Two of these, 2,000 a year, hold a touchscreen from behind in the sloping face of a laboratory machine, so that its frame squeezes a 3 mm foam seal on the outside of the case to 2 mm. Depths count inward from the case's outer face and heights from the middle of the window: the case wall is 3 mm thick and its window ends on the inside at -43.7 and 38.5 mm, while the screen's body ends at ±38.5 mm and, with the foam at 2 mm, has its back at a depth of 14 mm, with M3 threads 6 mm deep at ±28 mm. The foam's push is the only load, because a finger on the glass presses the other way, and the place is dry.

The screen must be drawn inward by a fixed amount, so the clamp is a strap that bridges the window and stands on the case wall with two legs. It is laser-cut from 1.5 mm stainless sheet, folded twice and tumbled, and needs no coating.

The legs are 11 mm long inside, from the wall's inner face at 3 mm to the screen's back at 14 mm. That length sets the seal: when the screws pull the screen's back against the strap, the foam is at 2 mm. With 10 mm legs it would stay at its free 3 mm and not seal.

The legs stand 92.5 mm apart inside. They bear on the wall at least 2.5 mm outside the window's edge and clear the screen's body by 7.7 mm. The strap is 16 mm wide, with two 3.4 mm holes 56 mm apart for the M3 screws.

The part in OpenSCAD (millimetres):

```openscad
// Screen clamp. A strap across the screen's back, whose legs bear on the inside of the housing.

$fn = 96;

WALL = 3;
SCREEN_BODY = [138, 77, 14];
CLAMP_HOLE = 28;
CLAMP_SPAN = 94;
CLAMP_WIDTH = 16;
THIN = 1.5;
CLEAR_M3 = 3.4;
eps = 0.01;

z = -SCREEN_BODY[2] - THIN / 2;  // middle of the strap's sheet

// A flat-topped section whose two bottom corners have radius r.
module trough(width, bottom, top, r) {
    hull() {
        for (side = [-1, 1])
            translate([side * (width / 2 - r), bottom + r])
                circle(r);
        translate([-width / 2, bottom + r])
            square([width, top - bottom - r]);
    }
}

// The section of a sheet t thick, bent up at both ends, with inside radius r.
module bent(t, r) {
    difference() {
        trough(CLAMP_SPAN + t, z - t / 2, -WALL, r + t);
        trough(CLAMP_SPAN - t, z + t / 2, -WALL + eps, r);
    }
}

difference() {
    rotate([90, 0, 90])
        linear_extrude(CLAMP_WIDTH, center = true)
            bent(THIN, THIN);

    for (y = [-CLAMP_HOLE, CLAMP_HOLE])
        translate([0, y, z])
            cylinder(d = CLEAR_M3, h = THIN + 2 * eps, center = true);
}
```
